The front cover of a low warehouse robot hides its running gear and lets its sensors see out. Origin on the floor between the drive wheels; y rearward, z up, mm.

- Outline: 600 wide, front bowed R1250 to y −432, corners R80.
- Bumper below, top at z 65; ceiling above, at z 177, which comes off first; side covers from y −72.4 back.
- Scanner: upright head, 46 diameter, at x 0, y −357. It needs 220° of free view above z 125.
- Two cameras look out at x ±85, y −382, z 100, turned 19° outward and 26.5° up. Each needs an opening of 100 × 30 and a seat for a flush pane 2 thick.
- Suspension moves beneath, up to z 111.
- It lifts off upward and takes knocks from crates.
- 300 a year; there is no money for an injection mould.

Vacuum forming needs only one raised tool, which suits 300 a year, and ABS takes knocks. The wall is 3.5. Forming asks that every face leans, so the upright walls have 1° of draft, and the edges that follow the outline are rounded with R8 and R7.

From the bumper the front rises to a plateau at z 121, below the scanner's view and 6.5 clear of the suspension inside. Behind the scanner a wall closes the slot up to the ceiling. It is flat behind the head, then sweeps back 39.5° on each side, which leaves about 250° free.

The camera faces are formed at the cameras' own angles, 19° and 26.5°, so the panes lie square to the lenses.

Sheet 3.5 thick can't follow sharp edges, so these faces and the cheeks beside them are rounded too, measured outside: R5 along the plateau, which leaves R1.5 on the tool, and R4 at the feet, which takes 2.5 of the 2.7 below each pane's recess. The foot of the wall behind the scanner also has R4; it ends at z 125, where the scanner's view begins. The model draws these rounds in flats, and leaves the edges sharp where they run out over the sloping front and sides. The toolmaker blends both by hand to the same radii.

The openings are routed afterwards. The scanner's hole is 48, 1 clear all round. Each camera gets a recess of 108 × 37, 2 deep, round an opening of 102 × 31; the pane lies flush on a land 3 wide.

The part in CadQuery (millimetres):

```python
"""Nose."""

import math
import cadquery as cq

HALF_W, HALF_L, BOW_R, CORNER_R = 300, 432, 1250, 80
SKIRT_Z = 65
KNEE_Z = 78
LEDGE_Z = 81
PLATEAU_Z = 121
SLOT_Z = 177
WALL, NOSE_WALL = 4, 3.5
NOSE_DRAFT = 1
SEAM_Y = -73
PLATEAU_IN, KNEE_R, LEDGE_R = 38, 8, 7
VEE_APEX_Y, VEE_FLAT_Y, VEE_ANGLE, VEE_BLEND_R, VEE_FLAT_R = -361, -326, 39.5, 90, 20
BROW_Y, BROW_TURN, BROW_TILT, BROW_R = -421, 19, 26.5, 60
CHEEK_X, CHEEK_TURN, CHEEK_TILT, CHEEK_R = 150, 30, 34, 15
BRIM_R, FOOT_R = 5, 4  # upper edges and feet, measured outside; the toolmaker blends their ends into the slopes
ROUND = (0, 20, 42, 64)  # these rounds are drawn in flats between these angles
WINDOW_X = 85
WINDOW_Z = 100
WINDOW_L = 108
WINDOW_H = 37
WINDOW_T, WINDOW_LAND, GLUE_GAP = 2, 3, 0.15
LIDAR_Y, LIDAR_D = -357, 46
SIDES = (1, -1)


def sin(a):
    return math.sin(math.radians(a))


def cos(a):
    return math.cos(math.radians(a))


def tan(a):
    return math.tan(math.radians(a))


BOW_ANGLE = math.degrees(math.asin((HALF_W - CORNER_R) / (BOW_R - CORNER_R)))
CORNER_Y = HALF_L - BOW_R + (BOW_R - CORNER_R) * cos(BOW_ANGLE)


def plan(inset=0):
    """The body's outline from above, drawn in by inset."""
    r = CORNER_R - inset
    x, y = HALF_W - CORNER_R + r * sin(BOW_ANGLE), CORNER_Y + r * cos(BOW_ANGLE)
    middle = (90 + BOW_ANGLE) / 2
    mid_x, mid_y = HALF_W - CORNER_R + r * sin(middle), CORNER_Y + r * cos(middle)
    sketch = cq.Workplane("XY").moveTo(HALF_W - inset, -CORNER_Y)
    for s in SIDES:
        sketch = (
            sketch.lineTo(s * (HALF_W - inset), s * CORNER_Y)
            .threePointArc((s * mid_x, s * mid_y), (s * x, s * y))
            .threePointArc((0, s * (HALF_L - inset)), (-s * x, s * y))
            .threePointArc((-s * mid_x, s * mid_y), (-s * (HALF_W - inset), s * CORNER_Y))
        )
    return sketch.close().val()


def outline(corners):
    """A wire through corners (x, y) or (x, y, radius), counterclockwise."""
    face = cq.Face.makeFromWires(cq.Wire.makePolygon([(c[0], c[1], 0) for c in corners], close=True))
    for c in corners:
        if len(c) > 2:
            corner = min(face.Vertices(), key=lambda v: math.dist(v.toTuple()[:2], c[:2]))
            face = face.fillet2D(c[2], [corner])
    return face.outerWire()


def mirrored(half):
    return half + [(-c[0], *c[1:]) for c in half[::-1]]


def loft(sections):
    """A ruled solid through sections (z, wire)."""
    wires = [wire.moved(cq.Location((0, 0, z))) for z, wire in sections]
    return cq.Workplane(obj=cq.Solid.makeLoft(wires, True))


def vee(inset=0):
    """The outline of the slot's back wall."""
    apex, flat, side = VEE_APEX_Y + inset / cos(VEE_ANGLE), VEE_FLAT_Y + inset, HALF_W - inset
    return outline(mirrored([((flat - apex) / tan(VEE_ANGLE), flat, VEE_FLAT_R - inset), (side, apex + side * tan(VEE_ANGLE), VEE_BLEND_R - inset), (side, 0)]))


def set_back(rise, inset, tilt):
    """How far back a tilted face lies at a height above the ledge, with its rounded foot and upper edge."""
    foot_r, brim_r, brim = FOOT_R + inset, BRIM_R - inset, PLATEAU_Z - LEDGE_Z - BRIM_R
    if FOOT_R - rise > foot_r * sin(tilt):
        return FOOT_R * tan(tilt) - FOOT_R / cos(tilt) + math.sqrt(max(foot_r ** 2 - (FOOT_R - rise) ** 2, 0))
    if rise - brim > brim_r * sin(tilt):
        return brim * tan(tilt) + BRIM_R / cos(tilt) - math.sqrt(max(brim_r ** 2 - (rise - brim) ** 2, 0))
    return rise * tan(tilt) + inset / cos(tilt)


def recess(z, inset):
    """What the camera faces and their cheeks take out of the nose at height z."""
    rise = z - LEDGE_Z
    apex = BROW_Y + set_back(rise, inset, BROW_TILT) / cos(BROW_TURN)
    foot = BROW_Y + CHEEK_X * (tan(BROW_TURN) + tan(CHEEK_TURN)) + set_back(rise, inset, CHEEK_TILT) / cos(CHEEK_TURN)
    x = (foot - apex) / (tan(BROW_TURN) + tan(CHEEK_TURN))
    half = [(x, apex + x * tan(BROW_TURN), CHEEK_R + inset), (HALF_W, foot - HALF_W * tan(CHEEK_TURN)), (HALF_W, -HALF_L - CORNER_R)]
    return outline(([(0, apex, BROW_R - inset)] + mirrored(half))[::-1])


def nose_body(inset, low, high, back):
    """The nose as a solid from z = low to high and back to y = back, its faces drawn in by inset."""
    lean = lambda z: inset + (z - SKIRT_Z) * tan(NOSE_DRAFT)
    slope = math.degrees(math.atan2(PLATEAU_Z - KNEE_Z, PLATEAU_IN))
    knee, top = KNEE_Z - inset * tan(45 - slope / 2), PLATEAU_Z - inset
    foot_r, brim_r = FOOT_R + inset, BRIM_R - inset
    feet = [LEDGE_Z + FOOT_R - foot_r * cos(a) for a in ROUND]
    brims = [PLATEAU_Z - BRIM_R + brim_r * cos(a) for a in ROUND[::-1]]
    behind = (
        cq.Workplane("XY")
        .box(3 * HALF_W, 2 * HALF_L, 4 * SLOT_Z, centered=(True, False, True))
        .translate((0, back, 0))
    )

    body = (
        loft([(z, plan(i)) for z, i in ((low, lean(low)), (knee, lean(knee)), (top, lean(knee) + (top - knee) / tan(slope)))])
        .edges()
        .filter(lambda e: any(abs(e.Center().z - z) < 0.01 for z in (knee, top)))
        .fillet(KNEE_R - inset)
    )

    ledge = (
        cq.Workplane(obj=plan(inset))
        .toPending()
        .extrude(-2 * LEDGE_R)
        .faces(">Z")
        .edges()
        .fillet(LEDGE_R - inset)
        .translate((0, 0, LEDGE_Z - inset))
    )
    front = loft([(z, recess(z, inset)) for z in (LEDGE_Z - LEDGE_R, *feet, *brims, PLATEAU_Z + 2)]).cut(ledge)
    body = body.cut(front).cut(behind)

    wall = loft([(z, vee(lean(z))) for z in (low, high)])
    # the wall's rounded foot, which runs out before the plateau's edge
    cove = [(top + foot_r * (1 - cos(a)), foot_r * (1 - sin(a))) for a in (*ROUND, 90)]
    foot = loft([(z, vee(lean(z) - out)) for z, out in cove]).intersect(
        loft([(top + up, plan(PLATEAU_IN + KNEE_R + 2 * up)) for up in (0, foot_r)])
    )
    return body.union(wall.union(foot).cut(behind))


WINDOW_Y = BROW_Y + WINDOW_X * tan(BROW_TURN) + (WINDOW_Z - LEDGE_Z) * tan(BROW_TILT) / cos(BROW_TURN)
WINDOWS = [
    cq.Location((s * WINDOW_X, WINDOW_Y, WINDOW_Z))
    * cq.Location((0, 0, 0), (0, 0, 1), s * BROW_TURN)
    * cq.Location((0, 0, 0), (1, 0, 0), 90 - BROW_TILT)
    for s in SIDES
]


def make_nose():
    nose = nose_body(0, SKIRT_Z, SLOT_Z - GLUE_GAP, SEAM_Y)
    nose = nose.cut(nose_body(NOSE_WALL, SKIRT_Z - 1, SLOT_Z + 1, SEAM_Y + 1))
    nose = nose.cut(
        cq.Workplane("XY", origin=(0, LIDAR_Y, PLATEAU_Z)).circle((LIDAR_D + 2) / 2).extrude(WALL, both=True)
    )
    for place in WINDOWS:
        for less, depth in ((0, WINDOW_T), (2 * WINDOW_LAND, NOSE_WALL + 1)):
            nose = nose.cut(
                cq.Workplane(cq.Plane(place))
                .workplane(offset=1)
                .slot2D(WINDOW_L - less, WINDOW_H - less)
                .extrude(-depth - 1)
            )
    return nose


result = make_nose()
```
